- Holds a camera and its ring light over a mark on a sheet, looking straight down. Datum: the camera's axis.
- Camera: 260 g, hangs below on two M4 threads, 24 apart.
- Ring light: 320 g, 140 across, hangs on two posts with M4 threads, 100 apart on the same line.
- Support: the underside of an 80 mm wide rail whose middle is 360 from the axis. It has two slots for M6 nuts, 20 either side of its middle.
- The picture must not shake while a bridge moves below, and stray reflections disturb it.
- Two a year.

A flat arm is enough here, so the plate is laser-cut from 10 mm 6061 and drilled in a jig. It measures 180 x 440 mm.

Thickness is set by vibration. From the rail's edge the arm reaches 320 mm to the camera. Camera, light and the arm's own weight bend it by roughly 0.15 mm, which puts its natural frequency near 40 Hz.

Four 6.6 mm holes, 150 apart along the rail and 40 across it, use both slots and spread the grip. The four M4 screws for camera and light are countersunk in the top face. The plate is anodised black to keep reflections out of the picture.

CAD program (CadQuery, mm):

```python
"""Camera plate. The camera hangs on z; the far top rail runs along x, at y = CAMERA_REACH."""

import cadquery as cq

CLEAR = {4: 4.5, 5: 5.5, 6: 6.6, 8: 9}
SUNK_HEAD = 2.24  # ISO 10642, times the thread
CELL = 40
FRAME_L = 3600
END_YS = (CELL, FRAME_L - CELL)
CAMERA_Y = 3200
CAMERA_HOLE = 12
CAMERA_PLATE_W, CAMERA_PLATE_T, CAMERA_PLATE_HOLE, CAMERA_REACH = 180, 10, 75, END_YS[1] - CAMERA_Y
RING_LIGHT_POST = 50
SIDES = (-1, 1)

result = (
    cq.Workplane("XY", origin=(0, -CELL, 0))
    .box(CAMERA_PLATE_W, CAMERA_REACH + 2 * CELL, CAMERA_PLATE_T, centered=(True, False, False))
    .edges("|Z")
    .fillet(3)
    .faces(">Z")
    .workplane(origin=(0, CAMERA_REACH, 0))
    .rarray(2 * CAMERA_PLATE_HOLE, CELL, 2, 2)
    .hole(CLEAR[6])
    .faces(">Z")
    .workplane(origin=(0, 0, 0))
    .pushPoints([(s * x, 0) for s in SIDES for x in (CAMERA_HOLE, RING_LIGHT_POST)])
    .cskHole(CLEAR[4], SUNK_HEAD * 4, 90)
)
```
